A release lever in an outdoor fuseholder turns on a cross pin. The pin goes in sideways through a cast trunnion and must then stay there for the life of the product.

- Trunnion: an 8.2 mm bore right through, 76 mm from end face to end face, open in the middle over a 24 mm wide slot.
- The lever's two cheeks have 8.2 mm holes and stand just inside the slot's walls. They turn 90° each time a fuse blows.
- A torsion spring of 10.7 mm inside diameter surrounds the pin in the slot.
- The trunnion's ends are 15.6 mm stubs that drop into pockets. Whatever holds the pin must stay within that diameter and stand out less than 1.5 mm.
- Load: about 150 N across the pin, close to the slot's walls.
- Rain and hot gas. It must not seize or work loose.
- 100,000 a year.

The load is small and acts close to the slot's walls, so a tube is enough. Stock 5/16 inch stainless tube, 7.94 mm across with a 0.9 mm wall, has 19.9 mm² of section. Two shear planes carry 150 N at about 4 MPa.

The tube also gives the fastening. It is sawn to length, slid in freely, and both ends are then rolled over into 11.5 mm rims. A solid pin would need a clip or a heavy riveting blow against the casting.

The rims lie 76 mm apart, on the stubs' end faces. They are 0.9 mm thick and stay well inside the 15.6 mm stubs, so they do not catch in the pockets. Their edges are rounded.

In the 8.2 mm holes the pin has 0.26 mm of play, enough to slide in by hand and to turn when dirty. Stainless keeps that gap from rusting shut.

CAD program (build123d, mm):

```python
"""Flipper pin. A tube that slides in freely; its ends are then rolled over."""

from build123d import *

FLIPPER_PIN = 7.938
PIN_WALL = 0.9
PIN_HEAD = 11.5
STUB_Y = 38

with BuildPart() as pin:
    Cylinder(FLIPPER_PIN / 2, 2 * STUB_Y)
    with Locations([(0, 0, side * (STUB_Y + PIN_WALL / 2)) for side in (-1, 1)]):
        Cylinder(PIN_HEAD / 2, PIN_WALL)
    Hole(FLIPPER_PIN / 2 - PIN_WALL)
    ends = pin.edges().group_by(Axis.Z)
    fillet(ends[0] + ends[-1], 0.8 * PIN_WALL)

result = pin.part
```
